- Task: turn a thread reel one way from a rack that moves 10 mm out and back.
- Heights are from the gear's underside, which runs 0.2 mm above the reel's flange.
- Axle: about 2.3 mm in diameter here, ending at 3.3 mm.
- Rack: module 0.5, 20-degree pressure angle, pitch line 4.5 mm from the axle's centre, from 2.0 to 4.0 mm high. It is lowered onto the gear at assembly.
- Reel: a ring of 18 inward ratchet teeth, tips at 4.3 mm radius and roots at 4.7, up to 1.5 mm high.
- A cover plate slides past at 4.0 mm.
- The rack and the reel are acetal.
- The gear must slip freely on the return, for at least 700 pushes.
- Yearly need: 300,000.

The rack's pitch line fixes 18 teeth of module 0.5, and 10 mm of travel turns them by 127 degrees. PA6 runs well against the acetal rack and ring, and is tough enough for moulded spring pawls.

Two pawls lie below the teeth, inside the ratchet ring. Each is an arc of 106 degrees, 0.7 mm thick and about 7 mm long. Slipping over a tooth bends it by 0.35 mm, a strain of about 1.5 x 0.7 x 0.35/7.1² = 0.7%. The heel of each pawl falls away inward, so no tooth catches it on the return.

A gap of 1 mm separates pawls and gear teeth, formed by split slides in the mould. The teeth are bevelled where the rack enters.

The gear is 3.8 mm high, 0.2 below the plate. A pin gate in a well 0.6 mm deep keeps its vestige off that plate.

The model, in CadQuery:

```python
"""Drive gear."""

from math import acos, cos, degrees, radians, sin, tan
import cadquery as cq

PLAY = 0.2
RELIEF = 0.3
LEAD_IN = 0.3
SLIT = 1  # frees a spring arm
UNIT_W = 13.4
FLOOR = 1
WALL = 1.2
FLOOR_Y = UNIT_W / 2 - FLOOR
PLATE_Y = WALL - UNIT_W / 2  # inner face of the cover plate
ROOM_H = FLOOR_Y - PLATE_Y - PLAY
CORE_R = 2.2
GEAR_BORE = 2.5
DISC_T = 0.8
PACK_Z = PLAY + DISC_T
TAKE_UP_W = 5.2
GEAR_Z = PACK_Z + TAKE_UP_W + DISC_T + PLAY
CLUTCH_R = 4.7
CLUTCH_RAMP = 6
PAWL_R, PAWL_T, PAWL_H, PAWL_ARC, PAWL_NOSE, SPOKE_ARC = 4.2, 0.7, 1.2, 106, -42, 20
MODULE = 0.5
GEAR_TEETH = 18
PRESSURE_ANGLE = 20
BACKLASH = 0.1
PITCH_R = MODULE * GEAR_TEETH / 2
WELL_R, WELL_D, WELL_DEPTH = 2.7, 1.6, 0.6  # keeps a gate vestige of 0.5 below the gear's face


def polar(r, angle):
    return r * cos(radians(angle)), r * sin(radians(angle))


base, crest, height = PITCH_R * cos(radians(PRESSURE_ANGLE)), PITCH_R + MODULE, ROOM_H - GEAR_Z
involute = lambda r: degrees(tan(acos(base / r)) - acos(base / r))
half = 90 / GEAR_TEETH - degrees(BACKLASH / 2 / PITCH_R) + involute(PITCH_R)
flank = [polar(r, half - involute(r)) for r in (base, (base + PITCH_R) / 2, PITCH_R, (PITCH_R + crest) / 2, crest)]
mirrored = [(x, -y) for x, y in reversed(flank)]
tooth = (
    cq.Workplane("XY", origin=(0, 0, height))
    .moveTo(*polar(CORE_R, half))
    .lineTo(*flank[0])
    .spline(flank[1:], includeCurrent=True)
    .lineTo(*mirrored[0])
    .spline(mirrored[1:], includeCurrent=True)
    .lineTo(*polar(CORE_R, -half))
    .close()
    .extrude(PAWL_H + SLIT - height)
)

inner, nose, heel = PAWL_R - PAWL_T, CLUTCH_R - PLAY / 4, -PAWL_ARC - SPOKE_ARC
pawl = (
    cq.Workplane("XY")
    .moveTo(inner, 0)
    .lineTo(nose, 0)
    .lineTo(*polar(nose, -2))
    .lineTo(*polar(PAWL_R, -CLUTCH_RAMP))
    .threePointArc(polar(PAWL_R, -(PAWL_ARC + CLUTCH_RAMP) / 2), polar(PAWL_R, -PAWL_ARC))
    .lineTo(*polar(PAWL_R - RELIEF, heel))  # the heel falls away, so that no tooth catches it as the pawls slip
    .lineTo(*polar(CORE_R - PLAY, heel - SPOKE_ARC / 2))
    .lineTo(*polar(CORE_R - PLAY, -PAWL_ARC))
    .lineTo(*polar(inner, -PAWL_ARC))
    .threePointArc(polar(inner, -PAWL_ARC / 2), (inner, 0))
    .close()
    .extrude(PAWL_H)
)

gear = cq.Workplane("XY").circle(CORE_R).extrude(height)
for angle in (PAWL_NOSE, PAWL_NOSE + 180):
    gear = gear.union(pawl.rotate((0, 0, 0), (0, 0, 1), angle))

rim = (
    cq.Workplane("XY", origin=(0, 0, height))
    .circle(PITCH_R - 1.25 * MODULE)
    .extrude(PAWL_H + SLIT - height)
)
for i in range(GEAR_TEETH):
    rim = rim.union(tooth.rotate((0, 0, 0), (0, 0, 1), 90 + i * 360 / GEAR_TEETH))
gear = gear.union(rim)

# the teeth are bevelled where the rack enters
bevel = (
    cq.Workplane("XZ")
    .polyline([(PITCH_R, height), (crest + PLAY, height), (crest + PLAY, height - LEAD_IN)])
    .close()
    .revolve(360, (0, 0, 0), (0, 1, 0))
)
well = cq.Workplane("XY", origin=(WELL_R, 0, height - WELL_DEPTH)).circle(WELL_D / 2).extrude(WELL_DEPTH)
bore = cq.Workplane("XY").circle(GEAR_BORE / 2).extrude(height)

result = gear.cut(bevel).cut(well).cut(bore)
```
